- In a toy robot's chest, two infrared lamps stand either side of a receiver. Light from the lamps must not reach the receiver inside the toy.
- Datum: front face of the circuit board, z = 0, with z forward; the receiver is at x = 0.
- Lamps at x = ±9.8 mm: lens 3 mm across with its tip at z = 9.8, rim 3.8 mm across from z = 4.5 to 5.5, two leads 2.54 mm apart down to the board.
- Chest windows at x = -9.8, 0 and +9.8, 7.8 mm across, countersunk from z = 9.2.
- The middle window holds the receiver's filter. Its flange, 9.6 mm across, has its back at z = 7.0 and must be kept there. The filter is hollow, 5 mm across.
- The board is screwed in last, from behind.
- Indoor use; 100,000 a year.

Each lamp needs a closed tube all the way from the board to the outside, and the filter needs something behind it. I join both jobs in one black ABS moulding; black, because thin light-coloured plastic would glow. The colour must be carbon black, since some black dyes let infrared through.

The tubes stand on the board and end at z = 9.9, in the windows, where they are 7.6 mm across and have 0.1 mm of room all round. Their bores are 4.2 mm for the lamp's rim and narrow to 3.2 mm round the lens. The rim can't pass there, so nobody can push a lamp out through the chest.

A plate 1.2 mm thick joins the tubes, with its front at z = 7.0 against the filter's flange. A 5.6 mm hole in its middle leaves the receiver's view open. The board traps the hood, so it needs no screws of its own. The lamps' bores run along z, and two stepped core pins form them.

The model, in build123d:

```python
"""Lamp hood. Opaque. A tube round each lamp runs from the chest board, z = 0, out through the chest, so that no light reaches the receiver inside the toy."""

from build123d import *

PLAY = 0.2  # running fits
SENSOR_D = 7.6
SENSOR_PITCH = 9.8
BEZEL_Y = -28.5
CHEST_BOARD_Y = -21.5
HOOD_D, HOOD_BORE, HOOD_T = 6.6, 4.2, 1.2  # round the infrared lamps
HOOD_H = 9.9  # from the chest board to the face of its rings
LAMP_D = 3


def spot(axis, u, v, h):
    """The point h along the axis; u and v are the two other coordinates, in the order x, y, z."""
    return Vector(*{"x": (h, u, v), "y": (u, h, v), "z": (u, v, h)}[axis])


def turned(axis, at, profile):
    """A round body about a line along the axis; profile: (radius, place) from one end to the other."""
    u, v = at
    corners = [spot(axis, u, v, profile[0][1]), *(spot(axis, u + 0.6 * r, v + 0.8 * r, h) for r, h in profile if r), spot(axis, u, v, profile[-1][1])]
    with BuildPart() as body:
        revolve(Face(Wire.make_polygon(corners)), Axis(corners[0], spot(axis, 0, 0, 1)))
    return body.part


def left_and_right(*places):
    return [(way * x, z) for x, z in places for way in (1, -1)]


r, plate, lamp = SENSOR_D / 2, CHEST_BOARD_Y - BEZEL_Y, (LAMP_D + PLAY) / 2
tube = [(HOOD_D / 2 - 0.1, 0), (HOOD_D / 2, plate - 0.5), (r, plate - 0.5), (r - 0.05, HOOD_H - 0.3), (r - 0.4, HOOD_H), (r - 0.9, HOOD_H), (r - 1.6, HOOD_H - 0.6)]
with BuildPart() as hood:
    with BuildSketch(Plane.XY.offset(plate)):
        SlotCenterToCenter(2 * SENSOR_PITCH, SENSOR_D + 2)
        Circle(SENSOR_D / 2 - 1, mode=Mode.SUBTRACT)
    extrude(amount=-HOOD_T)
    for at in left_and_right((SENSOR_PITCH, 0)):
        add(turned("z", at, tube))
        add(turned("z", at, [(HOOD_BORE / 2 + 0.1, 0), (HOOD_BORE / 2, plate - HOOD_T), (lamp, plate - 0.2), (lamp, HOOD_H)]), mode=Mode.SUBTRACT)

result = hood.part
```
